In a gantry robot one double-ended motor drives belts at both sides. This part carries the torque from one motor shaft to the coupling near the side.

- Datum: the end of the motor shaft, measured outward.
- The motor shaft is 8 mm in diameter, with a flat 3.5 mm from its axis over the last 15 mm. The motor's mounting plate stands at -13 mm.
- The coupling starts at 122 mm. It is 25 mm across, has an 8 mm bore and grips 7.5 mm. Its hubs open in halves, so it can be taken off sideways.
- Torque reaches 1.2 N m, at 250 rpm and in both directions.
- The part must slide off the motor shaft once the motor is on the bench.

Two go into each robot, which makes 200 a year.

Nothing supports this shaft but the motor and the coupling, so low weight helps and the torque is modest. I turn it from 25 mm 6061 bar, the same diameter as the coupling.

The motor end has an 8.02 mm bore, 13 mm deep. The motor shaft enters 11 mm, leaving 2 mm to the mounting plate and 2 mm beyond the shaft's end. An M4 set screw 6 mm from the end lands on the flat. The thick bar gives that screw 8.5 mm of wall, more than two diameters of thread in aluminium.

At the other end the bar steps down to an 8 mm spigot, 7.5 mm long, the length that the coupling grips. Torsion there is 16 x 1,200 / (π x 8³) = 12 N/mm², low for 6061-T6. The full-diameter body is 133 mm long and ends where the coupling begins. It is anodised black, with the fits masked.

The part in FreeCAD (millimetres):

```python
"""Cross shaft.

z = 0 is its motor end, at -11 mm from the end of the motor shaft, and z points outward.
CROSS_FROM and COUPLING_X are measured from the middle of the robot, where the end of the motor shaft is at 49 mm."""

import FreeCAD as App
import Part
from FreeCAD import Vector

X = Vector(1, 0, 0)
Z = Vector(0, 0, 1)
CROSS_D = 25
CROSS_FROM = 38
COUPLING_X = 171
CROSS_SCREW = 6
COUPLING_GRIP = 7.5

DRILL_POINT = 0.3  # of the drill's diameter


def half_section(points):
    """The (radius, z) outline of a turned piece."""
    corners = [Vector(radius, 0, z) for radius, z in points]
    return Part.Face(Part.makePolygon(corners + corners[:1]))


def bore(shape, d, mouth, z, depth, point=False):
    """A hole that goes down the -z of its mouth; a drilled one ends in the drill's point."""
    down = z * -1
    shape = shape.cut(Part.makeCylinder(d / 2, depth, mouth, down))
    if point:
        shape = shape.cut(Part.makeCone(d / 2, 0, DRILL_POINT * d, mouth + down * depth, down))
    return shape


r, shoulder = CROSS_D / 2, COUPLING_X - CROSS_FROM
end = shoulder + COUPLING_GRIP
shaft = half_section([(0, 0), (r - 0.5, 0), (r, 0.5), (r, shoulder - 0.5), (r - 0.5, shoulder), (4, shoulder), (4, end - 0.5), (3.5, end), (0, end)]).revolve(Vector(0, 0, 0), Z, 360)
shaft = bore(shaft, 8.02, Vector(0, 0, 0), Z * -1, 13, point=True)  # slides on the motor's shaft
shaft = bore(shaft, 4, Vector(r, 0, CROSS_SCREW), X, r)  # M4, the set screw

result = shaft
Part.show(result)
```
